Behind the side door of a transformer kiosk, a steel screen has an opening in front of live 10 kV cable ends. It needs a removable cover through which the switch blades can be checked.

- Opening: 522 wide, 1032 high; its middle is the datum.
- Six M6 studs, 16 long, on the screen at 273 mm left and right, at heights −528, 0 and 528. Each has a bare seat 22 across that stands 2 mm proud.
- Clear pane to be carried: 500 × 220 × 4 mm, bolted with M6 at ±240 and ±100 from its own middle.
- The tips of the three open blades lie 332 mm above the datum, 200 mm apart, about 157 mm behind the cover.
- Free room: 318 mm to the left, 565 mm up and down.
- One person lifts it off, with the cable dead.
- It must be earthed when fitted.
- 200 a year, indoors in an unheated housing.

This is a guard that comes off only for cable work, so a flat plate on nuts is enough: no hinge and no folds. It is laser cut from 2.28 mm S235 and painted.

At 570 × 1080 mm it laps the opening by 24 mm all round, which leaves room for the 22 mm stud seats. Six 8 mm holes go over the M6 studs with 1 mm to spare all round, so a large plate still drops on if the studs are slightly off. Serrated nuts bite through the paint and earth it.

The window is 460 × 180 mm, centred 330 mm above the middle, level with the tips of the open blades. The outer blades stand 200 mm off centre and the window reaches 230, so all three are seen at once. The pane laps its edge by 20 mm, with four 6.6 mm holes in that lap.

The plate weighs (570 × 1080 − 460 × 180) × 2.28 × 7.85 / 10⁶ = 9.5 kg, which one person can lift.

CAD program (CadQuery, mm):

```python
"""Cable cover. It closes the screen in front of the cable ends; the open blades are seen through its window."""

import cadquery as cq

BOTH = (-1, 1)
SKIN = 2.28
HOLE_M6 = 6.6
COVER_LAP = 24
COVER_W = 570
COVER_H = 1080
COVER_STUDS = [(s * (COVER_W - COVER_LAP) / 2, k * (COVER_H - COVER_LAP) / 2) for s in BOTH for k in (-1, 0, 1)]
PANE_W = 500
PANE_H = 220
PANE_LAP = 20
PANE_RISE = 330
PANE_BOLTS = [(s * (PANE_W - PANE_LAP) / 2, k * (PANE_H - PANE_LAP) / 2) for s in BOTH for k in BOTH]

u, v = PANE_W / 2 - PANE_LAP, PANE_H / 2 - PANE_LAP

window = (
    cq.Workplane("XY")
    .center(0, PANE_RISE)
    .rect(2 * u, 2 * v)
    .extrude(SKIN)
    .edges("|Z")
    .fillet(10)
)

result = (
    cq.Workplane("XY")
    .rect(COVER_W, COVER_H)
    .extrude(SKIN)
    .edges("|Z")
    .fillet(5)
    .cut(window)
    .faces(">Z")
    .workplane(origin=(0, 0, SKIN))
    .pushPoints(COVER_STUDS)
    .hole(8)
    .faces(">Z")
    .workplane(origin=(0, PANE_RISE, SKIN))
    .pushPoints(PANE_BOLTS)
    .hole(HOLE_M6)
)
```
